Between the forearm and palm of a robotic hand, this piece joins the two and gathers eight finger lines. Datum: bench z = 0, forearm axis x = y = 0; the back of the hand faces -y.

- Forearm: shoulder at z = 208, 49 mm wide; a tongue 40 x 14 mm rises to z = 224. Each edge has a 45° groove, 9 mm wide and 2 mm deep, and pilot holes for 2.9 x 13 mm tapping screws at z = 212.5 and 220.
- Palm: rests at z = 261. Two tabs, 12 mm wide and 6 mm thick, hang at x = ±25.5 from z = 261 to 251, y = 4 to 10, with screw holes at z = 255.5. The palm's back is arched across the hand at 200 mm radius, with its crown at y = -10.
- Lines, 0.5 mm thick, come from guides 24.5 and 29 mm in front of and behind the axis, at z = 203 to 222. They go on to the palm's inner face, fanning out from x = -36 to 34.
- A stalled servo's line loads the piece with up to 70 N fore and aft.
- Up to 70 mm wide. Storage to 50 °C; 20 a year.

The lines arrive from both faces of the forearm and must leave in one plane, so the middle has to be open. I make a frame of two arms and a cross bar. It widens from 49 to 63 mm, and the window is 51 mm wide under the bar.

The bar is 10 mm high and has eight eyes at 4.5 mm pitch, in a row at y = 2.4. Their mouths flare at 3 mm radius, because the lines turn sharply there. With 70 N on a 51 mm span, bending at mid-span stays below 10 MPa even if only the rear 10 mm of the bar, less an eye's bore, carries it.

Keys on the arms slide down the tongue's grooves and take fore-and-aft load off the screws. Seats in the bar's rear corners take the palm's tabs.

It is printed in PETG on its flat rear face, so the layers run along the arms. The keys' flanks slope at 45° and need no support. The flat roofs of the tabs' seats, 12 x 10 mm and 6 mm above the print bed, do need it. The eyes are drilled afterwards.

The part in build123d (millimetres):

```python
"""Wrist frame."""

import math
from collections import namedtuple
from build123d import *

UP = (Align.CENTER, Align.CENTER, Align.MIN)
DOWN = (Align.CENTER, Align.CENTER, Align.MAX)
PLAY = 0.2  # a side, where one print is pushed into another
LEAD_IN = 0.5
Screw = namedtuple("Screw", "d head high pilot clear bore")
ST29 = Screw(2.9, 5.5, 2.4, 2.3, 3.3, 6.2)
FRAME_SCREW_L = 13
PAST_TIP = 1.5  # a pilot hole is so much deeper than its screw
BED_W = 49
BED_TOP = 208
TONGUE_W, TONGUE_TOP = 40, 224
KEY_W, KEY_H = 9, 2  # the wrist's keys run in the tongue's edges
EYE_D = 1.8
EYE_R = 3
EYE_FLARE = 55
WRIST_W, WRIST_D, WRIST_TOP, BAR_Z, WRIST_WINDOW, WRIST_EDGE = 63, 20, 261, 251, 51, 2
WRIST_SCREW_Z, WRIST_SCREW_X = (212.5, 220), 22.6
BAR_OPENINGS = [(1, 256, 13, 6, 15), (18.5, 260, 12, 7, 0), (-16.5, 261, 6, 9, 0)]  # x, z, length, width, slant
TAB_X = 25.5
TAB_W = 12
TAB_T = 6
TAB_SCREW_Z = 255.5
BAR_EYES = [("index", -1), ("index", 1), ("middle", 1), ("middle", -1), ("ring", -1), ("ring", 1), ("little", 1), ("little", -1)]
BAR_EYE_PITCH, BAR_EYE_Y = 4.5, 2.4
ARCH_R = 200


def polar(r, angle):
    return Vector(r * math.cos(math.radians(angle)), r * math.sin(math.radians(angle)))


def facing(at, way):
    """A place whose z points that way."""
    return Plane(at, z_dir=way).location


def bar_eye(name, pull):
    x = (BAR_EYES.index((name, pull)) - (len(BAR_EYES) - 1) / 2) * BAR_EYE_PITCH
    return [Vector(x, BAR_EYE_Y, z) for z in (BAR_Z, WRIST_TOP)]


WRIST_SCREW_PLACES = [facing((way * WRIST_SCREW_X, 0, z), (way, 0, 0)) for way in (-1, 1) for z in WRIST_SCREW_Z]
TAB_SCREW_PLACES = [facing((way * TAB_X, WRIST_D / 2, TAB_SCREW_Z), (0, 1, 0)) for way in (-1, 1)]


def cut_eye(a, b, d=EYE_D):
    """A line's hole from a to b. Both mouths flare like a trumpet's, so that the line runs on a radius."""
    throat, long, flare = d / 2, (b - a).length, polar(EYE_R, EYE_FLARE)
    mouth = throat + EYE_R - flare.X
    with BuildSketch(Plane(facing(a, b - a) * Plane.XZ.location)) as outline:
        with BuildLine():
            Polyline((mouth, 0), (mouth, -LEAD_IN), (0, -LEAD_IN), (0, long + LEAD_IN), (mouth, long + LEAD_IN), (mouth, long))
            RadiusArc((mouth, long), (throat, long - flare.Y), -EYE_R)
            Line((throat, long - flare.Y), (throat, flare.Y))
            RadiusArc((throat, flare.Y), (mouth, 0), -EYE_R)
        make_face()
    revolve(outline.sketch, Axis(a, b - a), mode=Mode.SUBTRACT)


def cut_pilots(places, screw, long):
    with Locations(*places):
        Cylinder(screw.pilot / 2, long + PAST_TIP, align=DOWN, mode=Mode.SUBTRACT)


def cut_screw_seats(places, screw, clamp):
    """A counterbore over each place, and a clearance hole under it."""
    with Locations(*places):
        Cylinder(screw.bore / 2, 2 * screw.head, align=UP, mode=Mode.SUBTRACT)
        Cylinder(screw.clear / 2, clamp, align=DOWN, mode=Mode.SUBTRACT)


def draw_ovals(ovals, mode=Mode.ADD):
    for x, z, long, wide, slant in ovals:
        with Locations((x, z)):
            Ellipse(long / 2, wide / 2, rotation=slant, mode=mode)


def key_outline(way, play):
    """The key between wrist frame and forearm, in plan; its flanks slope, to print without support."""
    x, half = TONGUE_W / 2 + play, KEY_W / 2 - play
    corners = [(x + 1, -half - 1), (x - KEY_H, KEY_H - half), (x - KEY_H, half - KEY_H), (x + 1, half + 1)]
    return [(way * u, way * v) for u, v in corners[::-1]]


inner = TONGUE_W / 2 + PLAY
with BuildPart() as wrist:
    with BuildSketch(Plane.XZ) as frame:
        Polygon((0, BAR_Z), (WRIST_WINDOW / 2, BAR_Z), (inner, TONGUE_TOP), (inner, BED_TOP), (BED_W / 2, BED_TOP),
                (WRIST_W / 2, BAR_Z - 2), (WRIST_W / 2, WRIST_TOP), (0, WRIST_TOP), align=None)
        mirror(about=Plane.YZ)
        fillet(frame.vertices().filter_by_position(Axis.Y, BAR_Z - 0.1, BAR_Z + 0.1), 2)
    extrude(amount=WRIST_D / 2, both=True)
    with Locations((0, ARCH_R - WRIST_D / 2 - 0.1, BED_TOP)):  # its front is arched like the palm
        Cylinder(ARCH_R, WRIST_TOP, align=UP, mode=Mode.INTERSECT)
    flanks = wrist.edges().filter_by(lambda e: abs(e.center().X) > BED_W / 2 + 2 and e.center().Y < -2 and e.bounding_box().size.Z > 5)
    fillet(flanks, WRIST_EDGE)
    with BuildSketch(Plane.XY.offset(BED_TOP)):
        for way in (1, -1):
            Polygon(*key_outline(way, PLAY), align=None)
    extrude(amount=TONGUE_TOP - BED_TOP)
    cut_screw_seats(WRIST_SCREW_PLACES, ST29, WRIST_SCREW_X - TONGUE_W / 2 + KEY_H)
    with BuildSketch(Plane.XZ):
        draw_ovals(BAR_OPENINGS)
    extrude(amount=WRIST_D, mode=Mode.SUBTRACT)
    with Locations(*[(way * (TAB_X + 1), WRIST_D / 2, BAR_Z - PLAY) for way in (1, -1)]):  # seats for the palm's tabs
        Box(TAB_W + 2 + 2 * PLAY, 2 * TAB_T, WRIST_TOP, align=UP, mode=Mode.SUBTRACT)
    cut_pilots(TAB_SCREW_PLACES, ST29, FRAME_SCREW_L)
    for name, pull in BAR_EYES:
        cut_eye(*bar_eye(name, pull))

result = wrist.part
```
